A playground tricycle needs a rear standing place that also ties its frame to the rear axle. Datum: the axle's centre line, midway between the wheels.

- The axle is a fixed 15.9 mm S355 rod running underneath, full length. The wheels' centres are 230 mm either side.
- Two frame legs of 25.4 mm square tube, 1.6 mm wall, stand on top at 163 mm either side.
- Rain and plating fluid run down inside the legs and must escape past the rod.
- The turning tyres' inner faces are 216 mm from the middle. Keep at least 12 mm clear of them.
- A child stands on it: 935 N in the middle, three times the rider's weight, without lasting bend.
- It lives outdoors.
- 10,000 a year.

The standing load makes 467.5 N x 230 mm = 107.5 N m at the middle. A flat strip would add little to the rod, so I fold a channel: 48 mm wide, 14 mm deep, flanges down, from 2.28 mm steel. Sharing the moment by stiffness, the channel sees about 205 MPa and the rod 156 MPa.

It is stamped in a progressive die from S355MC, a cold-forming grade, because the inside fold radius is only 2.5 mm. The cut edges are brushed, and it is zinc plated after welding.

At 402 mm long it ends 15 mm from the tyres. A 22 x 8 mm slot under each leg runs across the rod and reaches 3 mm past it on both sides, so the legs drain. The flanges' lower corners are rounded to 6 mm for fingers and shins.

CAD program (FreeCAD, mm):

```python
"""Step. The origin is on top of its back, 10.2 mm above the axle's centre line; y runs along the axle, z up."""

import FreeCAD as App
import Part
from FreeCAD import Vector

ARCH_SPAN = 326
STEP_W, STEP_H, STEP_T, STEP_R, STEP_CORNER = 48, 14, 2.28, 2.5, 6
STEP_L = 402  # its ends stay a finger's width from the wheels
STEP_VENT = (22, 8)


def edges_at(shape, direction, z):
    """The straight edges of a shape that run along direction at height z."""
    return [
        e
        for e in shape.Edges
        if isinstance(e.Curve, Part.Line)
        and all(abs(v.Z - z) < 1e-6 for v in e.Vertexes)
        and abs(e.tangentAt(e.FirstParameter).dot(direction)) > 0.999
    ]


def rounded_bar(width, height, length, bottom, radius):
    """A bar along y with its two long top edges rounded."""
    bar = Part.makeBox(width, length, height, Vector(-width / 2, -length / 2, bottom))
    return bar.makeFillet(radius, edges_at(bar, Vector(0, 1, 0), bottom + height))


def channel(width, height, length, thickness, radius):
    """A bent channel along y; its back lies on z = 0 and its flanges point down."""
    outer = rounded_bar(width, height, length, -height, radius + thickness)
    inner = rounded_bar(width - 2 * thickness, height - thickness, length, -height, radius)
    return outer.cut(inner)


def slot(length, width, depth, y):
    """A slot along x, centred on x = 0, that goes down from z = 0."""
    r = width / 2
    x = length / 2 - r
    outline = Part.Wire([
        Part.LineSegment(Vector(-x, y - r, 0), Vector(x, y - r, 0)).toShape(),
        Part.Arc(Vector(x, y - r, 0), Vector(x + r, y, 0), Vector(x, y + r, 0)).toShape(),
        Part.LineSegment(Vector(x, y + r, 0), Vector(-x, y + r, 0)).toShape(),
        Part.Arc(Vector(-x, y + r, 0), Vector(-x - r, y, 0), Vector(-x, y - r, 0)).toShape(),
    ])
    return Part.Face(outline).extrude(Vector(0, 0, -depth))


vents = [slot(*STEP_VENT, STEP_T, y) for y in (-ARCH_SPAN / 2, ARCH_SPAN / 2)]

step = channel(STEP_W, STEP_H, STEP_L, STEP_T, STEP_R)
step = step.makeFillet(STEP_CORNER, edges_at(step, Vector(1, 0, 0), -STEP_H))
for vent in vents:
    step = step.cut(vent)

result = step
Part.show(result)
```
